Six side panels close the front half of a satellite; design their common inner skin. It is bonded to 25 mm honeycomb, 700 mm wide, and carries shear of 3 N/mm into the frame.

Datum: panel centreline, rear end; seen from outside, with y forward, x runs to the right. The space is 764 by 2400 mm.

- M5 threads in the frame: x = ±364; y = 25, 60, 95, then 200 to 2200 every 125, then 2305, 2340, 2375.
- M5 nuts in a splice: x = −300 to 300 every 100, y = 25.
- M6 inserts: x = 148 and 212, y = 1750 and 2150.
- Cable bushes, 40 mm bore: (90, 1200), (90, 2000). 20 mm bore: (−320, 220), (−320, 2120), (200, 835).
- Heat pipes, 16 mm thick with 44 mm flanges across, through one of the six panels: x = ±35 and ±150, y = 552. The honeycomb is cut alike for the rear half, and has slots for them at y = 552 and 2092.

The inside should take up heat from the equipment. Six a year.

The shear sets the sheet. With screws 125 mm apart, 3 N/mm puts 375 N on each, and 1.5 mm of aluminium 6061-T6 then bears 375 / (5 × 1.5) = 50 MPa, far under its yield.

The skin is 760 by 2398 mm, which leaves 2 mm at each long edge and 1 mm at each end. It reaches 30 mm past the core on both sides. That puts the edge screws 16 mm from the rim, about three diameters.

Screws get 5.5 and 6.6 mm holes. Around the cable bushes the skin stands back by 2 mm, with holes of 44 and 24 mm, so that a cable touches only the smooth bush. The heat pipes pass through slots of 50 by 22 mm, 3 mm clear all round. All six skins have every opening, so one cutting file serves; unused slots vent the body.

It is laser-cut flat. The inside is painted black to take up heat, and the bonded side is masked.

The part in build123d (millimetres):

```python
"""Front inner skin. The black inside is at z = 0, and the bonded side faces +z, outward."""

from build123d import *

CLEAR = {3: 3.4, 4: 4.5, 5: 5.5, 6: 6.6, 8: 9, 10: 11, 12: 13.5, 16: 17.5}  # ISO 273 medium
LENGTH = 4800
PANEL_L = LENGTH / 2
INNER_T = 1.5
INNER_W = 760
SEAM = 2
EDGE_T = 364  # screws along a panel's edges carry the body's shear; a panel comes off only with the body upright
END_ROWS, EDGE_PITCH = (25, 60, 95), 125
EDGE_ROWS = (*END_ROWS, *(PANEL_L / 2 + k * EDGE_PITCH for k in range(-8, 9)), *(PANEL_L - row for row in END_ROWS[::-1]))
SPLICE_ROW = 25
SPLICE_PITCH = 100
SENSOR_SPOT = (-320, 220)
AERIAL_SPOT = (-320, 2120)
HORN_SPOT = (250, 785)
LEAD_D = 20
HARNESS_T, HARNESS_ROWS, HARNESS_D = 90, (1200, 2000), 40
STATION = {"tank": 600, "wheel": 1300, "platform": 2100, "radar": 2960, "gas": 3850}
HEAT_PIPE = 16
HEAT_PIPE_FLANGE = 44
HEAT_PIPE_AT = (-150, -35, 35, 150)
COOLED = {"platform": -1, "radar": 1}  # the way that a bulkhead's pipes run under the radiator
SADDLE_SPAN = 400
SADDLE_BOLTS = 64
WALL_ROD_AT = (180, 1950)


def corners_of(width, length):
    return [(x * width / 2, y * length / 2) for x in (-1, 1) for y in (-1, 1)]


HORN_BOLTS, HORN_LEAD = ((15, -24), (15, 24)), (50, 50)
*HORN_POSTS, HORN_HOLE = [(HORN_SPOT[0] - y, HORN_SPOT[1] + x) for x, y in (*HORN_BOLTS, HORN_LEAD)]
ROD_INSERTS = [(WALL_ROD_AT[0] + x, WALL_ROD_AT[1] + y) for x, y in corners_of(SADDLE_BOLTS, SADDLE_SPAN)]
EDGE_SCREWS = [(side * EDGE_T, row) for side in (-1, 1) for row in EDGE_ROWS]
SPLICE_SCREWS = [(k * SPLICE_PITCH, SPLICE_ROW) for k in range(-3, 4)]
width = INNER_W
thickness = INNER_T
holes = [(CLEAR[5], EDGE_SCREWS + SPLICE_SCREWS), (CLEAR[6], ROD_INSERTS)]
set_back = 2

with BuildPart() as layer:
    with BuildSketch():
        with Locations((0, PANEL_L / 2)):
            Rectangle(width, PANEL_L - SEAM)
        for size, points in (*holes, (HARNESS_D + 2 * set_back, [(HARNESS_T, row) for row in HARNESS_ROWS]),
                             (LEAD_D + 2 * set_back, [SENSOR_SPOT, AERIAL_SPOT, HORN_HOLE])):
            with Locations(*points):
                Circle(size / 2, mode=Mode.SUBTRACT)
        with Locations(*[(x, STATION[bay] % PANEL_L - HEAT_PIPE / 2) for bay in COOLED for x in HEAT_PIPE_AT]):
            RectangleRounded(HEAT_PIPE_FLANGE + 6, HEAT_PIPE + 6, 3, mode=Mode.SUBTRACT)
    extrude(amount=thickness)

result = layer.part
```
